Behind the tilting frame of a dental mill hangs a belt drive. This part encloses it from below and the sides; a cover closes top and rear.

Datum: crossing of the axes, frame level; x right, y rearward, z up, mm.
- Drive mount: x -34.5 to 88.5, y 88 to 98, z -28 to 19.3. M3 screws from behind at x -27 and 79, z -10; M2.5 threads in both ends at y 93, z 9.5. Above z 15 its rear face is recessed to y 93, for 12 mm from each end.
- Inside: reducer 41 square on the axis; motor with plate x 27 to 69, z -35 to 7, to y 127; belt drive to y 145.
- Cover screws, M3: y 98, x -29.5 and 83.5; rear, z -18.5, x -25.5 and 79.5.
- A 7.5 mm cable leaves at the right.
- All tilts 22° each way. The mill's slide lies 91 below the axis, a fixed housing at x 92; it ends at y 93.
- Abrasive dust. 1,000 a year.

What shapes this tray is the tilt: its rear end swings down toward the slide. With a level floor at z -52.5, the rear corner would reach 52.5 cos 22° + 148 sin 22° = 104 mm below the axis and strike the slide at 91 mm. So the floor rises by 22° toward the rear. At full tilt it lies about level, 85.4 mm down, and it still passes 3.6 mm under the motor's plate.

The part is 1.52 mm steel sheet, laser cut, folded with one bend radius and painted black, without press tools.

The side walls reach forward over the ends of the drive mount, and each is held there by an M2.5 screw. These are countersunk, because the fixed housing passes only 2 mm from the right wall and a pan head is 2.1 mm high.

The front wall is screwed to the mount and cut out 43 mm wide round the reducer. Clinch nuts in tabs and rear wall take the cover's screws. An 11 mm hole takes a bushing for the cable.

The folded sheet alone would not keep the dust out. Behind each tab a relief 1.8 mm wide and 4 mm high opens through the side wall, the four corners of the floor are open, and slits of 0.5 mm run up beside the front and rear walls. All of these are filled from inside with polyurethane sealant after painting. It is wiped flush outside and along the top edges, so that the tray still seats on the mount and the cover on the tray, and the right wall keeps its 2 mm to the fixed housing. Ahead of each tab, a slit 0.7 mm wide and 4 mm high stays open between the tab and the step of the mount's recess; it is filled flush with the same sealant once the tray is screwed to the mount, before the cover goes on. To take the tray off again, these two beads are cut.

The model, in build123d:

```python
"""Rear housing."""

from build123d import *

CLEAR = {2.5: 2.9, 3: 3.4, 4: 4.5}
CLINCH_HOLE = 4.2
COVER_T, WALL_T, BEND_R = 0.91, 1.52, 1.5
FOLD = WALL_T + BEND_R
LIP = 12.5
SEAM = 0.3
PLATE_SINK = 5.5
FRAME_Y = 88
REDUCER_W = 41
MOUNT_T, MOUNT_Z = 10, (-28, 19.3)
MOUNT_BOLTS = [(27, -10), (-79, -10)]
A_FACE = FRAME_Y + MOUNT_T
REAR_X, REAR_TOP, REAR_BACK = (-36, 90), 22, 149
REAR_LINE = [(REAR_BACK, -23), (REAR_BACK, 12), (123, REAR_TOP), (FRAME_Y + 2 * SEAM, REAR_TOP)]
PAN_LINE = [(A_FACE, -5.5), (A_FACE, -52.5), (REAR_BACK - COVER_T, -32), (REAR_BACK - COVER_T, -14)]
REAR_TOP_SCREWS, REAR_BACK_SCREWS = [(-29.5, 98), (83.5, 98)], [(-25.5, -18.5), (79.5, -18.5)]
TAB_START, TAB_END, BUSHING_AT, BUSHING_D = 93.4, 118, (133, 8), 11
PAN_X = (REAR_X[0] + 2, REAR_X[1] - 2)
TIE_Y, TIE_Z = FRAME_Y + MOUNT_T / 2, 9.5  # screws through the side walls into the drive mount
TO_RIGHT = Plane.YZ.location
TO_LEFT = Rot(0, -90, 0)
TIES = [Pos(x, TIE_Y, TIE_Z) * facing for x, facing in zip(REAR_X, (TO_LEFT, TO_RIGHT))]


def span(u, v, radius=0):
    """A rectangle between two pairs of limits."""
    width, height = abs(u[1] - u[0]), abs(v[1] - v[0])
    with BuildSketch(mode=Mode.PRIVATE) as sketch, Locations((sum(u) / 2, sum(v) / 2)):
        RectangleRounded(width, height, radius) if radius else Rectangle(width, height)
    return sketch.sketch


def pad(plane, face, height):
    extrude(plane * face, height, dir=plane.z_dir)


def pocket(plane, face, depth):
    extrude(plane * face, depth, dir=-plane.z_dir, mode=Mode.SUBTRACT)


def holes(plane, points, d, depth):
    """Holes into a plane, against its normal; along it if depth is negative."""
    with Locations(*[plane.location * Pos(*p, -depth / 2) for p in points]):
        Cylinder(d / 2, abs(depth), mode=Mode.SUBTRACT)


def countersinks(places):
    """Holes through a wall for M2.5 countersunk screws."""
    with Locations(*places):
        CounterSinkHole(CLEAR[2.5] / 2, PLATE_SINK / 2, WALL_T, counter_sink_angle=90)


def inset(line, by):
    """The corners of a polyline, moved to its left."""
    corners = [Vector(p) for p in line]
    normals = [(b - a).normalized().rotate(Axis.Z, 90) for a, b in zip(corners, corners[1:])]
    pairs = zip(normals[:1] + normals, normals + normals[-1:])
    return [tuple(p + (m + n) * (by / (1 + m.dot(n))))[:2] for p, (m, n) in zip(corners, pairs)]


def strip(line, t):
    """The section of a sheet that bends to the left, from its outer face."""
    inner = inset(line, t)
    with BuildSketch(mode=Mode.PRIVATE) as sketch:
        with BuildLine():
            FilletPolyline(*line, radius=BEND_R + t)
            FilletPolyline(*inner, radius=BEND_R)
            Line(line[0], inner[0])
            Line(line[-1], inner[-1])
        make_face()
    return sketch.sketch


def flange(x, way, a, b, length=FOLD):
    """Folds a flange along x off the edge a to b of a wall whose outer face is at x; the wall lies left of the edge."""
    a, b = Vector(x + way * FOLD, *a), Vector(x + way * FOLD, *b)
    along = (b - a).normalized()
    with BuildSketch(mode=Mode.PRIVATE) as section:
        Circle(FOLD)
        Circle(BEND_R, mode=Mode.SUBTRACT)
        add(span((0, FOLD + 1), (-FOLD - 1, 0)), mode=Mode.INTERSECT)
        if length > FOLD:
            add(span((BEND_R, FOLD), (0, length - FOLD)))
    plane = Plane(a + along * SEAM, along.cross(Vector(1, 0, 0)), along * -way)
    pad(plane, section.sketch, -way * ((b - a).length - 2 * SEAM))


def across_x(x):
    return Plane.YZ.offset(x)


def across_y(y):
    """The plane at y, seen from the front."""
    return Plane.XZ.offset(-y)


def level(z):
    return Plane.XY.offset(z)


_, heel, toe, _ = inset(PAN_LINE, FOLD)
_, eave, ridge, front = inset(REAR_LINE, COVER_T)
(near, wall_top), _, _, (far, back_top) = PAN_LINE
tab = [(TAB_END, front[1] - FOLD), (TAB_START, front[1] - FOLD)]
relief = [(TAB_END + WALL_T, front[1]), (TAB_END + WALL_T, tab[0][1] - 1), (TAB_END, tab[0][1] - 1)]  # sealed after painting, as are the floor's corners and the slits
side = [(near, heel[1]), heel, toe, (far, toe[1] + 2), eave, ridge, *relief, *tab,
        (TAB_START, tab[0][1] - 1), (front[0], tab[0][1] - 1), (front[0], MOUNT_Z[0]), (near, MOUNT_Z[0])]
with BuildPart() as housing:
    pad(across_x(REAR_X[0] + FOLD), strip(PAN_LINE, WALL_T), REAR_X[1] - REAR_X[0] - 2 * FOLD)
    pad(across_y(near), span(PAN_X, (heel[1] + 1, wall_top)), -WALL_T)
    pad(across_y(far), span(PAN_X, (toe[1] + 1, back_top)), WALL_T)
    for x, way in zip(REAR_X, (1, -1)):
        pad(across_x(x), Face(Wire.make_polygon(side)), way * WALL_T)
        flange(x, way, heel, toe)
        flange(x, way, *tab, LIP - 1)
    clear = REDUCER_W / 2 + 1
    pocket(across_y(near), span((-clear, clear), (-clear, clear), 2), WALL_T)
    holes(across_y(near), [(-x, z) for x, z in MOUNT_BOLTS], CLEAR[3], WALL_T)
    holes(across_y(far), REAR_BACK_SCREWS, CLINCH_HOLE, -WALL_T)
    holes(level(front[1]), REAR_TOP_SCREWS, CLINCH_HOLE, WALL_T)
    holes(across_x(REAR_X[1]), [BUSHING_AT], BUSHING_D, WALL_T)
    countersinks(TIES)

result = housing.part
```
